Design the plate that ties a floating camera head, 34 g, to a small quadcopter's frame. z = 0 is the plane of four frame posts, z rising toward the head; y points to the nose.

- Posts: 18.03 mm out on x and y, 2.5 mm across, with pilots for 1.2 x 6 mm screws. A rubber grommet, 4.4 mm across, surrounds each and stands 0.4 mm proud; press it flush.
- Dampers at (±10.5, 0) and (±6.3, 20.5): necks 3.2 mm across for a 1.4 mm wall, heads 5.2 x 0.9 mm on the frame side. Their bodies fill z = 2.4 to 5.6.
- The head's deck fills z = 5.6 to 7.0, with 5.2 mm holes at (±6.5, 9.5) and (0, -11.4). Limit its float there to 0.7 mm each way in z and 0.6 mm sideways, using 2 mm screws with 7 mm washer heads.

A crash puts 34 N on the head. Yearly need: 1,000.

The plate must locate the dampers and catch the head when they run out of travel. I sinter it in PA12: tough, and the pockets and stepped stops come without tooling.

It is 2.4 mm thick. A cross 4.6 mm wide runs from post to post and its ends press the grommets flush. Side links reach the front dampers. Pockets 1 mm deep sink the damper heads below the post plane and leave the 1.4 mm wall that their necks need.

Three stops rise through the deck. A 6.6 mm shoulder ends 0.7 mm short of it, and a 4 mm pin ends 0.7 mm beyond it, where the washer head closes the gap. In a 5.2 mm hole the pin allows 0.6 mm sideways.

If one pin takes all 34 N at the deck's far edge, with the deck up against the screw heads, the lever is 2.8 mm. Its root then sees 95 N mm over 6.1 mm³, or 16 MPa.

The part in build123d (millimetres):

```python
"""Mount base. Its ends trap the grommets; it has a pocket for each damper's head, and three stops that pass through the deck.
Here the post plane lies at z = -14.2, and the head is toward -z: the brief's z is -14.2 less the z used here."""

from math import sqrt
from build123d import *

stack_pattern = 25.5  # the standard whoop pattern of flight and video boards, turned 45 deg
post_radius = stack_pattern / sqrt(2)
post_end_z = -14.2
base_thickness, arm_width, foot_hole, deck_thickness = 2.4, 4.6, 1.5, 1.4
side_damper, front_damper = (10.5, 0), (6.3, 20.5)  # the head's centre of mass, at y = 13, lies between the pairs
damper_pad = 7.6
damper_pocket = 5.6
damper_neck = 3.2
damper_length = 3.2
damper_lead_in = 0.3
front_stop, rear_stop = (6.5, 9.5), (0, -11.4)
stop_pad = 8.8
stop_shoulder = 6.6
stop_diameter = 4
stop_travel = 0.7
base_bottom_z = post_end_z - base_thickness
deck_top_z = base_bottom_z - damper_length
deck_bottom_z = deck_top_z - deck_thickness
boss_pilot = 1.6
damper_places = [(side * x, y) for x, y in (side_damper, front_damper) for side in (1, -1)]
stop_places = [front_stop, (-front_stop[0], front_stop[1]), rear_stop]


def turned(*profile):
    """A solid of revolution about z from (radius, z) corners."""
    with BuildPart() as body:
        with BuildSketch(Plane.XZ):
            Polygon(*profile, align=None)
        revolve()
    return body.part


def tube(outside, inside, start, end):
    return turned((inside / 2, start), (outside / 2, start), (outside / 2, end), (inside / 2, end))


def mount_plan():
    """What base and deck share: a cross from post to post, and a link along each side to the front dampers"""
    corners = [Vector(p) for p in (side_damper, front_stop, front_damper, (0, post_radius))]
    with BuildSketch() as plan:
        for start, end in zip(corners, corners[1:]):
            SlotCenterPoint((start + end) / 2, end, arm_width - 0.6)
        mirror(about=Plane.YZ)
        with PolarLocations(0, 2, angular_range=180):
            SlotCenterToCenter(2 * post_radius, arm_width)
        with Locations(*damper_places):
            Circle(damper_pad / 2)
        with Locations(*stop_places):
            Circle(stop_pad / 2)
    return plan.sketch


def damper_hole(top_z):
    """The seat of a damper's neck, with a lead-in at each end."""
    neck, mouth, bottom_z = damper_neck / 2, damper_neck / 2 + damper_lead_in, top_z - deck_thickness
    return turned((0, bottom_z), (mouth, bottom_z), (neck, bottom_z + damper_lead_in), (neck, top_z - damper_lead_in), (mouth, top_z), (0, top_z))


stop_end_z = deck_bottom_z - stop_travel
with BuildPart() as part:
    with BuildSketch(Plane.XY.offset(post_end_z)):
        add(mount_plan())
        with PolarLocations(post_radius, 4):
            Circle(foot_hole / 2, mode=Mode.SUBTRACT)
    extrude(amount=-base_thickness)
    with Locations(*stop_places):
        add(turned((0, base_bottom_z), (stop_shoulder / 2, base_bottom_z), (stop_shoulder / 2, deck_top_z + stop_travel), (stop_diameter / 2, deck_top_z + stop_travel),
                   (stop_diameter / 2, stop_end_z + 0.3), (stop_diameter / 2 - 0.3, stop_end_z), (0, stop_end_z)))
        Hole(boss_pilot / 2)
    with Locations(*damper_places):
        add([tube(damper_pocket, 0, base_bottom_z + deck_thickness, post_end_z), damper_hole(base_bottom_z + deck_thickness)], mode=Mode.SUBTRACT)

result = part.part
```
